The electronics box on a walking exoskeleton's back is open at the rear, and you close its upper part. A ribbed metal panel closes the rest.

Take heights from that panel's top edge, and widths from the middle. The box is 176 mm wide and ends at 217. It offers M4 threads at heights 50 and 170, 81 mm to each side. Four 14 mm posts of the therapist's handle stand on the box at heights 20 and 200, also 81 to each side, and the handle's grip is 53 mm behind the box.

A domed shield is screwed onto you at height 155, 46 to each side; its screw seats are 2 mm thick and rest on you 14 mm behind the box. Its rim stands on you from height 87 to 213, and is 96 mm wide at the bottom and 140 at the top. The panel's thin top edge needs something to be screwed to, 5 mm below the edge and 28 to each side.

A radio antenna works behind the shield, so keep metal away. Expect knocks and wiping. 100 a year.

The antenna rules out metal, and 100 a year rules out a mould, so this is printed in PA12.

It is a plate 3 mm thick, 176 by 216.5 mm, which leaves a 0.5 mm gap above the panel. Four 5 mm holes take the M4 screws with room for the print's tolerance. The posts stand on the box itself, so the plate has slots 15 mm wide, open to its sides, and the handle's load never squeezes plastic.

Two bosses, 8 mm across and 11 long, carry the shield; with the plate's 3 mm they reach the 14 mm seats. Two lugs reach 9 mm down behind the panel, so its edge is screwed to them. Bosses and lugs have 2.3 mm pilot holes for thread-forming screws, which spares inserts. Under the shield the plate has an opening of 76 by 102 mm.

The model, in CadQuery:

```python
"""Rear cover. Carries the shield on two bosses. Two lugs reach behind the ribbed panel.

Y is up, with the panel's top edge at 285. The box's rear face is at X = -190, and -X points to the rear.
"""

import cadquery as cq

BOX_BACK = -190
BOX_TOP = 502
BOX_HALF = 88
RIM_Z = 81
POST_YS = (305, 485)
REAR_SCREWS = (335, 455)
PANEL_TOP = 285
SHIELD_SCREWS, LIP_SCREWS = [(440, -46), (440, 46)], [(280, -28), (280, 28)]


def front(x):
    """A workplane at a level along x: sketch in -z, y; thickness along x."""
    return cq.Workplane(cq.Plane((x, 0, 0), (0, 0, -1), (1, 0, 0)))


def oblong(x0, y0, x1, y1, r, low, high):
    """A block with rounded corners, sketched in -z, y between two levels along x."""
    return (
        front(low)
        .center((x0 + x1) / 2, (y0 + y1) / 2)
        .rect(abs(x1 - x0), abs(y1 - y0))
        .extrude(high - low)
        .edges("|X")
        .fillet(r)
    )


def rods(places, d, low, high):
    """Cylinders along x between two levels, at places (y, z)."""
    return front(low).pushPoints([(-z, y) for y, z in places]).circle(d / 2).extrude(high - low)


CLEAR = {2.5: 2.9, 3: 3.4, 4: 4.5, 5: 5.5, 6: 6.6, 8: 9}
SHIELD_FOOT = BOX_BACK - 3
SHIELD_SEAT = BOX_BACK - 16

cover = oblong(-BOX_HALF, PANEL_TOP + 0.5, BOX_HALF, BOX_TOP, 4, SHIELD_FOOT, BOX_BACK)
cover = cover.cut(oblong(-38, 386, 38, 488, 12, SHIELD_FOOT, BOX_BACK))
cover = cover.union(rods(SHIELD_SCREWS, 8, SHIELD_SEAT + 2, SHIELD_FOOT))
cover = cover.cut(rods(SHIELD_SCREWS, 2.3, SHIELD_SEAT + 2, SHIELD_SEAT + 12))
for y, z in LIP_SCREWS:
    cover = cover.union(oblong(-z - 4, y - 4, -z + 4, y + 14, 3.5, BOX_BACK, BOX_BACK + 8))
cover = cover.cut(rods(LIP_SCREWS, 2.3, BOX_BACK, BOX_BACK + 8))
for s in (1, -1):
    cover = cover.cut(rods([(y, s * RIM_Z) for y in REAR_SCREWS], CLEAR[4] + 0.5, BOX_BACK - 3, BOX_BACK))
    for y in POST_YS:
        cover = cover.cut(
            oblong(s * (RIM_Z - 7.5), y - 7.5, s * (RIM_Z + 20), y + 7.5, 7, BOX_BACK - 3, BOX_BACK)
        )

result = cover
```
